- 200,000 a year: the reduction gear of a floor robot's side brushes. The same part serves as first and as second idler, on two parallel axes 13.0 mm apart.
- Each idler turns freely on a fixed steel pin of 2.0 mm.
- Input: a 12-tooth pinion, module 0.5, 20°, profile shift +0.3. Output: a 40-tooth gear, same module, shift -0.3. Each step slows down by 40/12.
- Datum: the idler's thrust face on the input side. The input pinion covers at least -0.3 to 3.2 mm. The driven gear lies at 3.5 to 6.4 mm for the first idler and 3.65 to 7.05 mm for the second.
- Room: 7.3 mm long, 11 mm in radius.
- The motor gives 0.9 mN m at 5,600 rpm, and 4.5 mN m when a brush jams.
- Closed housing, no regular greasing.

One part for both places means that its input and output must suit each other: a 40-tooth wheel with a 12-tooth pinion on top, both module 0.5. The wheel is shifted by -0.3 and the pinion by +0.3, which keeps the pinion from being undercut and the centres at 13.0 mm.

The wheel is 2.9 mm wide, inside the input pinion's reach. The pinion runs on to 7.0 mm, which leaves 0.3 mm of end play.

A jam loads the second idler most: 4.5 x 3.33² = 50 mN m, or 50 / 3 = 16.7 N on its pinion. Over 3.35 mm of contact that gives 16.7 / (3.35 x 0.5 x 0.3) = 33 MPa, about half of what acetal bears.

Acetal also runs dry on the steel pin, in a 2.1 mm bore. The two idlers mesh with each other, acetal on acetal, so wear there needs a test.

The web is sunk 1.1 mm, to 1.8 mm thick. That evens out the moulding, and the gate's mark stays below the thrust face.

The model, in CadQuery:

```python
"""Brush gear."""

import math
import cadquery as cq

PINION = 12
SHIFT = 0.3
BACKLASH = 0.08
PIN_D = 2
BRUSH_MODULE = 0.5
BRUSH_TEETH = 40
BRUSH_GEAR_W = 2.9
BRUSH_PINION_W = 4.1


def sin(angle):
    return math.sin(math.radians(angle))


def cos(angle):
    return math.cos(math.radians(angle))


def tan(angle):
    return math.tan(math.radians(angle))


def toothed(plane, teeth, module, shift):
    """An involute gear of 20 degrees with a tooth on +x."""
    pitch = module * teeth / 2
    base, root, tip = pitch * cos(20), pitch - module * (1.25 - shift), pitch + module * (0.95 + shift)
    involute = lambda angle: math.tan(angle) - angle
    half = lambda r: math.degrees((math.pi / 2 + 2 * shift * tan(20) - BACKLASH) / teeth + involute(math.radians(20)) - involute(math.acos(min(base / r, 1))))
    at = lambda r, angle: (r * cos(angle), r * sin(angle))
    middle = (base + tip) / 2
    outline = plane.moveTo(*at(root, half(base) - 360 / teeth))
    for k in range(teeth):
        turn = 360 * k / teeth
        outline = (
            outline.lineTo(*at(root, turn - half(base)))
            .lineTo(*at(base, turn - half(base)))
            .threePointArc(at(middle, turn - half(middle)), at(tip, turn - half(tip)))
            .lineTo(*at(tip, turn + half(tip)))
            .threePointArc(at(middle, turn + half(middle)), at(base, turn + half(base)))
            .lineTo(*at(root, turn + half(base)))
        )
    return outline.close()


module = BRUSH_MODULE
teeth = BRUSH_TEETH
width = BRUSH_GEAR_W
pinion_module = BRUSH_MODULE
length = BRUSH_GEAR_W + BRUSH_PINION_W

gear = toothed(cq.Workplane("XY"), teeth, module, -SHIFT).extrude(width)
pinion = toothed(cq.Workplane("XY", origin=(0, 0, width)), PINION, pinion_module, SHIFT).extrude(length - width)

# Ring-shaped recess in the underside, with 5 degrees of draft
depth = width - 1.8
inner, outer = 2.6, module * (teeth / 2 - 4.2)
draft = depth * tan(5)
recess = (
    cq.Workplane("XZ")
    .polyline([(inner, 0), (outer, 0), (outer - draft, depth), (inner + draft, depth)])
    .close()
    .revolve(360, (0, 0), (0, 1))
)

bore = cq.Workplane("XY").circle((PIN_D + 0.1) / 2).extrude(length)

result = gear.union(pinion).cut(recess).cut(bore)
```
